We need the piece that turns a robot arm's elbow output through 90° into its forearm. Take the datum where the elbow axis (x) crosses the forearm axis (z).

The elbow's toothed rim meets it at x = 65.7 mm: 96 mm diameter, 90 neck, 85 bore, with a shoulder 5.5 behind the teeth and a 115 skin. The forearm's rim meets it at z = 64.5 mm: 81 diameter, 75 neck, 70 bore, shoulder 4.5 behind, 97 skin. Both have twelve face teeth with 30° flanks, one of them 3° wider, and a 30° vee for a clamp, which starts 2.2 mm behind the elbow's tooth plane and 1.6 mm behind the forearm's.

It carries 150 N m, reversing, for the life of the arm. Supply and bus wires run through it and must find no ledge to rub on. Splashes reach the outside. 4,000 a year.

The inside has to curve through 90° and stay open for the wires. A steel core can't be drawn out of that, so I pour A356 in a gravity die round a sand core. Both rims are then turned and their teeth milled.

The skin shrinks smoothly from 115 to 97 mm. The wall is 4.5 mm on the outside of the bend. On the inside, where the two shoulders come close together, I let the room bulge less and leave nearly 10 mm at the middle. Each bore runs 9 mm past its shoulder, out into the cored room, so no ledge is left for the wires.

The forearm neck is the weakest plain ring: 75 mm outside and 70 inside, with a modulus of about 10,000 mm³. At 150 N m that is 15 MPa nominal. The inner corner will see several times that, so it needs a fatigue test. Paint covers the outside.

The part in CadQuery (millimetres):

```python
"""Elbow bend."""

from math import cos, radians, sin, tan
import cadquery as cq


class Sizes:
    """A table of named sizes that several pieces share."""

    def __init__(self, skin, half, bore, neck, rim, land, tip, root):
        self.skin, self.half = skin, half
        self.bore, self.neck, self.rim = bore, neck, rim
        self.land, self.tip, self.root = land, tip, root


ELBOW_OFFSET = 131.2
POURED_STOCK = 1.5  # left on a gravity casting for the cutter
TEETH = 12
ODD_TOOTH = 3  # degrees by which one tooth and one gap are wider, so that two rims mesh in one position only
FLANK = 30  # of teeth and vee, from the plane of the rim
BIG = Sizes(skin=57.5, half=5.5, bore=42.5, neck=45, rim=48, land=2.2, tip=0.6, root=0.9)
MID = Sizes(skin=48.5, half=4.5, bore=35, neck=37.5, rim=40.5, land=1.6, tip=0.5, root=0.8)
LARGE_END = -60
BEND_IN = ELBOW_OFFSET + LARGE_END - BIG.half
BEND_OUT = 64.5
BEND_WALL, BEND_THROAT = 4.5, 6  # on the inside of the bend the room bulges no further between the two bores, so that metal stays behind both shoulders
BEND_BORED = 9  # past each shoulder, so that the bore runs out into the cored room all round and leaves no ledge


def lean(height, angle):
    return height * tan(radians(angle))


def turned(section):
    return cq.Workplane("XZ").polyline(section).close().revolve(360, (0, 0, 0), (0, 1, 0))


def vee_rim(c):
    """Half section of a coupling's rim, from its bore to its shoulder. The teeth lie at z = 0 and look up."""
    heel = c.land + lean(c.rim - c.neck, FLANK)
    return [(c.bore, c.tip), (c.rim, c.tip), (c.rim, -c.land), (c.neck, -heel), (c.neck, -c.half)]


def gap_spans():
    """Middle and width of each tooth gap, in degrees."""
    widths = [180 / TEETH + more for more in (ODD_TOOTH, *[0] * (TEETH - 2), -ODD_TOOTH)]
    return [(360 * k / TEETH + width / 2, width) for k, width in enumerate(widths)]


def gap_corners(width, z, inner, outer):
    """Corners of one tooth gap along x at height z. Its flanks are radial at z = 0, so that two like rims mesh."""
    half, inset = radians(width / 2), lean(-z, 90 - FLANK)
    side = [(r * cos(half) + inset * sin(half), r * sin(half) - inset * cos(half), z) for r in (inner, outer)]
    return side + [(x, -y, z) for x, y, z in side[::-1]]


def tooth_gaps(c):
    gaps = []
    for middle, width in gap_spans():
        ends = [cq.Wire.makePolygon(gap_corners(width, z, c.bore - 1, c.rim + 1), close=True) for z in (-c.root, c.tip + 0.2)]
        gaps.append(cq.Solid.makeLoft(ends, True).rotate(cq.Vector(0, 0, 0), cq.Vector(0, 0, 1), middle))
    return cq.Compound.makeCompound(gaps)


BEND_ENDS = [(BIG, cq.Plane(origin=(BEND_IN, 0, 0), xDir=(0, 0, 1), normal=(1, 0, 0))),
             (MID, cq.Plane(origin=(0, 0, BEND_OUT), xDir=(1, 0, 0), normal=(0, 0, 1)))]


def bend_body(wall=0):
    """The elbow bend between its shoulders, or with wall the room in it, which narrows to the rims' bores."""
    hoops = []
    for k in range(13):
        angle, share = radians(7.5 * k), (k / 12) ** 2 * (3 - k / 6)
        r = BIG.skin + (MID.skin - BIG.skin) * share - wall
        throat = r
        if wall:
            r = {0: BIG.bore - POURED_STOCK, 1: r - 5, 11: r - 4, 12: MID.bore - POURED_STOCK}.get(k, r)
            throat = BIG.bore + (MID.bore - BIG.bore) * k / 12 - POURED_STOCK + BEND_THROAT * sin(2 * angle)
        centre = ((BEND_IN - BIG.half) * (1 - sin(angle)), 0, (BEND_OUT - MID.half) * (1 - cos(angle)))
        across = cq.Plane(origin=centre, xDir=(sin(angle), 0, cos(angle)), normal=(-cos(angle), 0, sin(angle)))
        hoops.append(cq.Workplane(across).center((throat - r) / 2, 0).circle((throat + r) / 2).val())
    return cq.Workplane(obj=cq.Solid.makeLoft(hoops))


bend = bend_body().cut(bend_body(BEND_WALL))
for c, end in BEND_ENDS:
    rim = turned([*vee_rim(c), (c.bore, -c.half)]).val().moved(end.location)
    bore = cq.Workplane(end).circle(c.bore).extrude(-(c.half + BEND_BORED))
    bend = bend.union(rim).cut(bore).cut(tooth_gaps(c).moved(end.location))

result = bend
```
